An extraction hose has to be connected to the dust hood of a milling machine.

- Hood: a level 6 mm plate of weldable 5052 aluminium. Its opening will be cut to suit this part's bore.
- Hose: 60 mm bore, ribbed. Its end sits 52 mm above the plate, and it needs at least 40 mm of grip.
- Clip: 12 mm wide, its middle 72 mm above the plate.
- Brush holder: screwed on the plate after welding. Its flange is 3 mm thick, and the flange's straight edge passes 31 mm from this part's axis.
- Load: the hose's weight, up to 15 N.
- The air carries abrasive putty dust, and the passage should be as wide as the hose allows.
- The hood travels with a lifted head, so weight counts.
- 20 a year.

This can be a plain length of tube. Stock 6063 tube of 60 mm outside diameter fits the hose without turning, welds to the aluminium hood and is light.

A 2 mm wall leaves a bore of 56 mm, so the passage keeps (56 / 60)² = 87% of the hose's area. It is also thick enough to weld to 6 mm plate. The hose's weight is no load for it: 15 N at the top end gives 1.4 N m, well under 1 MPa in this section.

The length is 96 mm. The first 52 mm stand bare below the hose, and the other 44 mm are inside it. The clip lies wholly over that part.

The tube is sawn square at both ends and stands on the plate round its opening, where one 3 mm fillet weld holds it. The tube leaves only 1 mm to the brush holder's flange, so a fillet all round would reach 2 mm past the flange's edge and keep the holder from lying flat. The weld therefore leaves out 60° of the tube's foot, 30° to each side of the point nearest the flange. Its ends reach 33 mm × cos 30° = 28.6 mm toward the flange and stay 2.4 mm clear of it. The hose's 1.4 N m stresses the other 157 mm of weld by less than 1 MPa too.

The seam left open is 31 mm long. Even if it gaped by 0.5 mm, that would be 16 mm² beside a bore of 2463 mm², and the suction draws air in there and lets no dust out. I add no bead, because the clip holds the hose.

CAD program (CadQuery, mm):

```python
"""Spigot. Takes a hose of 60 mm bore."""

import cadquery as cq

SPIGOT_D = 60
SPIGOT_WALL = 2
SPIGOT_L = 96

# The weld round its foot leaves out 60 degrees beside the brush holder's flange
result = (
    cq.Workplane("XY")
    .circle(SPIGOT_D / 2)
    .circle(SPIGOT_D / 2 - SPIGOT_WALL)
    .extrude(SPIGOT_L)
)
```
